The last corner of a painting robot's wrist turns the drive through 90° and carries the tool's reducer. Distances are from the point where the two axes cross.

- Input side: a flat hub face at 52 mm, 116 mm across or more, with a 34 mm spigot 6 mm long. A 28 mm nose continues to 19 mm. Six M5 threads lie at 48 mm radius, at 72, 115, 158, 202, 245 and 288° from the output direction.
- Output side: the reducer's flange seats at 70 mm. Its 64 mm body reaches 28.5 mm inward. Eight M3 screws hold it on a 74 mm circle, the first at 22.5°.
- Inside: two bevel gears about 25 mm across, in grease that is renewed without dismantling.
- Load: 98 N m peak about the input axis, from a 12 kg tool.
- Outside: overspray and thinner; keep it light.
- Make 200 a year.

Two round bodies meeting at a right angle, with a passage through each, suggest a cored sand casting in A356. At 200 a year a pattern pays, and only the fitting faces and bores are milled.

The input body is 116 mm across at its foot and tapers toward the corner. Solid, it would be heavier than it need be, with up to 42 mm of metal round its passage. So the foot has a cast ring recess from 23 to 36 mm radius, 30 mm deep, with a 16 mm rib left round the grease passage. That saves about 0.16 kg and leaves walls of 5 mm or more. The output barrel is 100 mm across, wide enough for the M3 threads around a 64 mm bore. That bore is 29 mm deep, so the reducer seats on its flange. Passages of 31 and 30 mm clear the nose and gears.

The screws enter from the outside through 10 mm pockets, up to 26 mm deep, leaving 8 mm under each head. They stay out of the sector where the barrel stands, so a key reaches all six. At 98 N m each carries 98/0.048/6 = 340 N, which clamping friction holds.

Two M6 ports, one in each body with the gears between them, serve as grease inlet and outlet. The barrel's port lies 36 mm from the corner, where its 5 mm passage leaves 2.5 mm of metal under the floor of the reducer's bore. At 38 mm it would leave only 0.5 mm, and the drill might break through. Tumbling and paint leave an outside that wipes clean. The six screw pockets reach up to 21 mm above the heads and, left open, would gather paint. So each is closed with a polyethylene plug, turned to 10.2 mm, pressed in down to the head and cut to the slope on top. A thin wire beside the plug lets the air out and is then drawn; a wood screw pulls the plug when the joint is to be opened. The plugs are pieces of their own, fitted after the screws, so the program below leaves them out.

CAD program (build123d, mm):

```python
"""Hand housing."""

import math
from typing import NamedTuple
from build123d import *

WRIST_OFFSET = 145  # along the input axis, from the wrist's previous corner to this one; HUB_TOP counts from there too
HOME, FLIP = Location(), Rot(180, 0, 0)
ALONG_X = Rot(0, 90, 0)
LEAD_IN = 0.5
PITCH = {3: 0.5, 4: 0.7, 5: 0.8, 6: 1, 8: 1.25, 10: 1.5, 12: 1.75, 16: 2, 20: 2.5}
CLEAR = {3: 3.4, 4: 4.5, 5: 5.5, 6: 6.6, 8: 9, 10: 11, 12: 13.5, 16: 17.5}


class Holes(NamedTuple):
    """Like holes in one face. The frame's z points out of the metal."""

    on: Location
    spots: list
    d: float
    depth: float
    kind: str = "drill"  # drill, ream and thread go through; tap and dowel are blind; way is drilled and ends in the metal; seat is bored H7 with a lead-in; pocket is milled
    sink: tuple = (0, 0)  # counterbore: diameter, depth


def up(z, turn=0):
    return Pos(0, 0, z) * Rot(0, 0, turn)


def down(z):
    return Pos(0, 0, z) * FLIP


def polar(r, angle, x=0, y=0):
    return x + r * math.cos(math.radians(angle)), y + r * math.sin(math.radians(angle))


def ring(r, count, first=0, x=0, y=0):
    return [polar(r, first + 360 * k / count, x, y) for k in range(count)]


def radial(r, angle, z):
    return Rot(0, 0, angle) * Pos(r, 0, z) * ALONG_X


def grease_port(place, d, depth):
    """A thread for a nipple or plug, and the passage behind it."""
    return [Holes(place, [(0, 0)], d - PITCH[d], depth + 0.3 * d, "way"), Holes(place, [(0, 0)], d, d + 4, "tap")]


class Wave(NamedTuple):
    """Heights count from the flange's seat."""

    flange_r: float
    flange: float
    body_r: float
    depth: float
    output_r: float
    output_z: float
    screw: int
    bolts: list
    output_bolts: list


WAVE_17 = Wave(42, 7, 32, 28.5, 27, 20, 3, ring(37, 8, 22.5), ring(20, 8, 22.5))
SEAT_6 = 70
WRIST_R = 58
HAND_R = 50
HUB_TOP = 93
HAND_FOOT, HAND_BORE, HAND_BOLTS = HUB_TOP - WRIST_OFFSET, 34, [polar(48, a) for a in (72, 115, 158, 202, 245, 288)]
FOOT_PORT_ANGLE = 93
HAND_PORTS = [ALONG_X * radial(HAND_R, 90, 36), radial(WRIST_R, FOOT_PORT_ANGLE, HAND_FOOT + 9.5)]  # the barrel's passage stays 2.5 clear of the reducer's bore
HAND_JIG_HOLES = [*grease_port(HAND_PORTS[0], 6, HAND_R - 14), *grease_port(HAND_PORTS[1], 6, WRIST_R - 14)]
HAND_SINK = 32
HAND_HOLES = [
    Holes(down(HAND_FOOT), [(0, 0)], HAND_BORE, 8, "seat"),
    Holes(down(HAND_FOOT + 8), [(0, 0)], 31, -HAND_FOOT - 8, "pocket"),
    Holes(up(HAND_FOOT + 8 + HAND_SINK), HAND_BOLTS, CLEAR[5], 8 + HAND_SINK, sink=(10, HAND_SINK)),  # a plug over each head keeps the paint out
    Holes(ALONG_X * up(SEAT_6), [(0, 0)], 2 * WAVE_17.body_r, WAVE_17.depth + 0.5, "seat"),
    Holes(ALONG_X * up(SEAT_6 - WAVE_17.depth - 0.5), [(0, 0)], 30, SEAT_6 - WAVE_17.depth - 0.5, "pocket"),
    Holes(ALONG_X * up(SEAT_6), WAVE_17.bolts, 3, 8, "tap"),
]


def cast_round(section, at=HOME):
    """A revolved body; a third number at a corner is its radius."""
    with BuildPart() as body:
        with BuildSketch(Plane.XZ) as half:
            Polygon(*[p[:2] for p in section], align=None)
            for p in section:
                if len(p) > 2:
                    fillet(half.vertices().sort_by_distance((*p[:2], 0))[0], p[2])
        revolve(axis=Axis.Z)
    return at * body.part


def cut(*bodies):
    add(list(bodies), mode=Mode.SUBTRACT)


def drill(tables):
    bores = []
    for holes in tables:
        r, (sink_d, sink) = holes.d / 2, holes.sink
        mouth = [(r + LEAD_IN, 0), (r, -LEAD_IN)] if holes.kind == "seat" else [(sink_d / 2, 0), (sink_d / 2, -sink), (r, -sink)] if sink else [(r, 0)]
        floor = [(r, -holes.depth)]
        if holes.kind == "tap":
            pitch = PITCH[holes.d]
            floor += [(r - pitch / 2, -holes.depth), (r - pitch / 2, -holes.depth - 2 * pitch)]
        if holes.kind == "dowel":
            floor += [(r - 0.15, -holes.depth), (r - 0.15, -holes.depth - 1)]
        half = Face(Wire.make_polygon([(x, 0, z) for x, z in [(0, 0), *mouth, *floor, (0, floor[-1][1])]]))
        tool = Solid.revolve(half, 360, Axis.Z)
        bores += [holes.on * Pos(*spot) * tool for spot in holes.spots]
    if bores:
        cut(*bores)


def hand_skin(stock=0):
    with BuildPart() as skin:
        add(cast_round([(0, HAND_FOOT - stock), (WRIST_R, HAND_FOOT - stock), (WRIST_R, HAND_FOOT + 14, 12), (22, 10, 14), (0, 10)], Rot(0, 0, 180)))
        add(cast_round([(0, -8), (18, -8, 10), (HAND_R, 34, 14), (HAND_R, SEAT_6 + stock), (0, SEAT_6 + stock)], ALONG_X * Rot(0, 0, 180)))
    return skin.part


def foot_recess():
    """A cast ring that lightens the foot; a rib is left in it round the grease passage."""
    with BuildPart() as recess:
        add(cast_round([(23, HAND_FOOT - 1), (36, HAND_FOOT - 1), (35, HAND_FOOT + 30, 4), (24, HAND_FOOT + 30, 4)]))
        cut(Rot(0, 0, FOOT_PORT_ANGLE) * Solid.make_box(40, 16, 40, Plane((0, -8, HAND_FOOT - 5))))
    return recess.part


with BuildPart() as housing:
    add(hand_skin())
    cut(foot_recess())
    drill(HAND_HOLES + HAND_JIG_HOLES)

result = housing.part
```
